Inside a 75 kW starter the breaker and the contactor sit end to end, and each phase has to get across from one to the other. The current is 140 A continuous. The breaker comes first in the circuit and clears faults.

The two silvered terminal pads lie in one plane, with M8 threads 39.7 apart. Each pad sits in a moulded recess 24.5 wide, whose end wall is 8.8 beyond the thread's centre. The recesses are open toward each other. The neighbouring phases are 35 away on either side. The screw heads come with washers 16 across. Air round the terminals is warm, and I'd like to stay below 3 A/mm² along the run. We need 1,500 a year.

Both pads lie in one plane, so a flat strip does and nothing needs bending. I cut it from 4 mm copper sheet.

At 20 wide the run carries 140 / (20 x 4) = 1.75 A/mm². The recess would take 24.5, but 20 leaves over 2 a side for fitting and keeps 15 of air to the next phase. It also gives the 16 mm washers a full seat.

The holes are 9 for M8, at 39.7 centres, and the half millimetre each way takes up the position of the two devices. The ends run 8.3 past the hole centres, which makes the strip 56.3 long. The recess walls are 8.8 out, so the ends have the same half millimetre as the holes, and the strip goes in with the devices up to 1 too close. Ends of 8.5 would cover a little more of the pad, but the walls would stop them after 0.3, and the strip wouldn't go in with the devices more than 0.6 too close. The washers reach 8 from the screw's centre and still find their seat; only with the devices more than 0.6 too far apart do their rims pass the ends, by 0.2 at the full 1. The copper stays bare.

The model, in build123d:

```python
"""Bridge link. Between the tall starter's breaker and contactor."""

from build123d import *

LINK_T = 4
BREAKER_X, CONTACTOR_X = -63, 120  # middles of the two devices
CASE_L = 161  # length of either device
CUT = Mode.SUBTRACT


def at_z(z):
    return Plane.XY.offset(z)


def spaced(number, pitch, middle=0):
    return [middle + (k - (number - 1) / 2) * pitch for k in range(number)]


def grid(us, vs):
    return [(u, v) for u in us for v in vs]


def rounds(points, d):
    with BuildSketch() as sketch:
        with Locations(*points):
            Circle(d / 2)
    return sketch.sketch


def oblongs(points, w, h, r=0, angle=0):
    with BuildSketch() as sketch:
        with Locations(*points):
            if r:
                RectangleRounded(w, h, r, rotation=angle)
            else:
                Rectangle(w, h, rotation=angle)
    return sketch.sketch


def oblong(w, h, r=0, at=(0, 0), angle=0):
    return oblongs([at], w, h, r, angle)


def prism(sketch, plane, start, end, mode=Mode.ADD, draft=0):
    """Extrudes a sketch from one coordinate to another along x, y or z; with draft it narrows on the way."""
    way = plane(end).origin - plane(start).origin
    faces = [plane(start) * face for face in sketch.faces()]
    faces = [face if face.normal_at().dot(way) > 0 else -face for face in faces]
    extrude(faces, amount=way.length, taper=draft, mode=mode)


def pad_reach(length):
    return 0.445 * length


def bridge_span():
    return CONTACTOR_X - BREAKER_X - 2 * pad_reach(CASE_L)


with BuildPart() as link:
    prism(oblong(bridge_span() + 16.6, 20), at_z, 0, LINK_T)  # the ends clear the recess walls by the holes' play
    prism(rounds(grid(spaced(2, bridge_span()), [0]), 9), at_z, 0, LINK_T, CUT)

result = link.part
```
